This is the rear end of a solder pot, 120 a year. The pot's body is a folded trough of 3 mm 316L stainless steel, open at both ends.

Sizes from the pot's centre line, its top face and the trough's rear edge:
- Trough: 280 mm wide and 145 mm deep inside, with outer bottom corners of 6 mm radius. Its top edges are folded outward to 185 mm each side.
- The insulated casing's rear wall supports the pot at 28 to 30 mm behind the trough, 3 mm below the top face.
- The gap between pot and casing must be covered at the top.
- The pump deck, a steel plate 10 mm thick and 370 mm wide, lies on the top face from 140 mm ahead of the trough's rear edge to 30 mm behind it.
- Heating plates lie against the trough's sides and floor and are drawn out rearward. Below the rim, nothing may stand out past the trough's outer faces.
- Tin-lead solder 130 mm deep, at 250 °C, 300 °C at most; density 8.1 kg/L.
- It must not leak.

Molten solder decides the material: 316L, as the trough, so the two weld and expand alike. Sheet of 3 mm gives equal edges at the seam.

The end wall is 286 mm wide and 148 mm high, with 6 mm lower corners. That is the trough's outer section, so the wall covers its end edges and can be welded tight round the outside. The bead must be ground flush there, to leave the heating plates' way free.

The pressure at the floor is 8100 × 9.81 × 0.13 = 10 kPa. Taken as a strip held at floor and rim, the wall sees about 8 MPa, so 3 mm is ample.

The top is folded outward by 30 mm. This rim rests on the casing's rear wall, covers the gap behind the wall and stiffens the upper edge. Behind the bend it widens to 370 mm to match the trough's own rims; it starts 9 mm back there, which leaves the fold free. It also leaves a slot of 9 x 42 mm open at each rear corner, between this rim and the trough's; only the pump deck covers these two. The blank is laser cut and needs one bend.

The part in CadQuery (millimetres):

```python
"""Pot back."""

import cadquery as cq

FIBRE_T = 25
POT_W, POT_L, POT_H, POT_T = 280, 630, 145, 3  # inside
HEATER_T = 15
CASING_T = 2
POT_OUT = (POT_W + 2 * POT_T, POT_L + 2 * POT_T)
CASING_W, CASING_L = POT_OUT[0] + 2 * (HEATER_T + FIBRE_T + CASING_T), POT_OUT[1] + 2 * (FIBRE_T + CASING_T)


def pot_end():
    rim = (CASING_L - POT_L) / 2

    # folded rim
    fold = (
        cq.Workplane("YZ")
        .moveTo(rim, 0)
        .lineTo(2 * POT_T, 0)
        .tangentArcPoint((0, -2 * POT_T), relative=False)
        .lineTo(0, -20)
        .lineTo(POT_T, -20)
        .lineTo(POT_T, -2 * POT_T)
        .tangentArcPoint((2 * POT_T, -POT_T), relative=False)
        .lineTo(rim, -POT_T)
        .close()
        .extrude(POT_OUT[0] / 2, both=True)
    )

    # end wall with rounded bottom corners
    wall = (
        cq.Workplane("XY", origin=(0, 0, -POT_H - POT_T))
        .box(POT_OUT[0], POT_T, POT_H + POT_T - 20, centered=(True, False, False))
        .edges("|Y and <Z")
        .fillet(2 * POT_T)
    )

    # flange across the casing
    flange = (
        cq.Workplane("XY", origin=(0, 3 * POT_T, -POT_T))
        .box(CASING_W, rim - 3 * POT_T, POT_T, centered=(True, False, False))
    )

    return fold.union(wall).union(flange)


result = pot_end()
```
